One upright cheek on each side of a scaffold's drive wheel carries the leg's load to the axle, 80 mm above the floor. From the axle's centre (across, up) it meets a bearing housing with a 48 mm pilot and four M5 screws on a 62 mm circle at 45 degrees; M5 screws of a motor bracket at ±41.3, ±15.0, a floor tray at ±64, −10 and a shelf at ±30, 84 and 106; and a post's 12 mm spigot at 56, 58 on either hand. A 5 mm cross plate under the leg has its underside at 116 and open corner notches that begin at ±59.85, and a top sheet has its underside at 249 and slots 8.3 mm wide at ±67; each cheek bears up to 1.7 kN, one alone may take 0.9 kN sideways at the axle, and 400 are needed a year for dusty rooms.

The sideways force sets the thickness. At the cross plate it bends one cheek with 900 N × 116 mm = 104 Nm. A plate 148 mm wide and 5 mm thick sees 170 MPa there; 4 mm would see 264 MPa and yield, as S235 gives way at 235.

The cross plate rests on the edge at 116 mm, between two horns 14 mm wide. The horns rise through its corner notches to the top sheet, where tabs 8 mm wide and 2 mm high place it. The parts therefore locate each other before welding, except in one direction: the notches are open outward, so at the cross plate the jig must hold each cheek in toward the wheel.

Every hole pattern is symmetrical about the upright centre line, and all 14 threads are in every piece. One cheek then serves inside or outside, left or right.

It is laser-cut, drilled and tapped. The pilot is cut small and bored to 48 mm after welding, in one pass through the pair, because welding would pull two finished bores out of line.

The model, in FreeCAD:

```python
"""Cheek. Origin on the axle. Both cheeks are alike, so the jig takes either."""

import math
import FreeCAD as App
import Part
from FreeCAD import Vector

LEG_LOW = 205
SHEET = 2
PLATE = 5
SEAM = 0.3
BOX_LOW = 24
BOX_TOP = 333
PILLAR_Y = 56
PILLAR_Z = 138
PILLAR_SPIGOT = 12
WHEEL_D = 160
AXLE_Z = WHEEL_D / 2
CHEEK_IN, CHEEK_HALF = 28, 74            # carrier
CHEEK_OUT = CHEEK_IN + PLATE
HORN_W = 14
TAB_W = 8
SEAT_T = 4
SADDLE_Z = LEG_LOW - SEAT_T
PILOT_D = 48
HOUSING_PCD = 62
BELL_PCD = 88
BELL_SCREW_ANGLE = 20
BRACKET_SCREWS = [(i * BELL_PCD / 2 * math.cos(math.radians(BELL_SCREW_ANGLE)), j * BELL_PCD / 2 * math.sin(math.radians(BELL_SCREW_ANGLE)))
                  for i in (-1, 1) for j in (-1, 1)]                 # from the axle; a driver reaches them along the motor's flats
FLOOR_SCREWS = [(y, 70) for y in (-64, 64)]
SHELF_SCREWS = [(y, z) for y in (-30, 30) for z in (164, 186)]


def holes(d, points, reach):
    """Round holes along z, reaching to both sides of each point."""
    return [Part.makeCylinder(d / 2, 2 * reach, Vector(x, y, -reach)) for x, y in points]


def grid(size, centre=(0, 0)):
    return [(centre[0] + i * size[0] / 2, centre[1] + j * size[1] / 2) for i in (-1, 1) for j in (-1, 1)]


def bolt_circle(pcd):
    return grid((pcd * math.cos(math.pi / 4),) * 2)


HORNS = (CHEEK_IN + CHEEK_OUT, 2 * CHEEK_HALF - HORN_W)               # pitch of the cheeks' four horns
CHEEK_TAPS = bolt_circle(HOUSING_PCD) + BRACKET_SCREWS + [(y, z - AXLE_Z) for y, z in FLOOR_SCREWS + SHELF_SCREWS]


def cheek_blank():
    """Two horns rise past the saddle and carry the top frame, which their tabs place and clock."""
    low, seat, top = BOX_LOW + SHEET - AXLE_Z, SADDLE_Z - PLATE - AXLE_Z, BOX_TOP - 2 * SHEET - AXLE_Z
    tab = [(HORNS[1] + way * TAB_W) / 2 for way in (1, -1)]
    half = [(CHEEK_HALF, low), (CHEEK_HALF, top), (tab[0], top), (tab[0], top + SHEET), (tab[1], top + SHEET), (tab[1], top),
            (CHEEK_HALF - HORN_W, top), (CHEEK_HALF - HORN_W, seat)]
    corners = half + [(-x, y) for x, y in half[::-1]]
    wire = Part.makePolygon([Vector(x, y, 0) for x, y in corners + corners[:1]])
    blank = Part.Face(wire).extrude(Vector(0, 0, PLATE))
    low_corners = [e for e in blank.Edges
                   if abs(e.CenterOfMass.y - low) < 1e-3 and abs(e.CenterOfMass.z - PLATE / 2) < 1e-3]
    return blank.makeFillet(8, low_corners)


cheek = cheek_blank().cut(
    holes(PILOT_D, [(0, 0)], PLATE + 1)
    + holes(PILLAR_SPIGOT + SEAM, [(y, PILLAR_Z - AXLE_Z) for y in (-PILLAR_Y, PILLAR_Y)], PLATE + 1)
    + holes(5, CHEEK_TAPS, PLATE + 1))

result = cheek
Part.show(result)
```
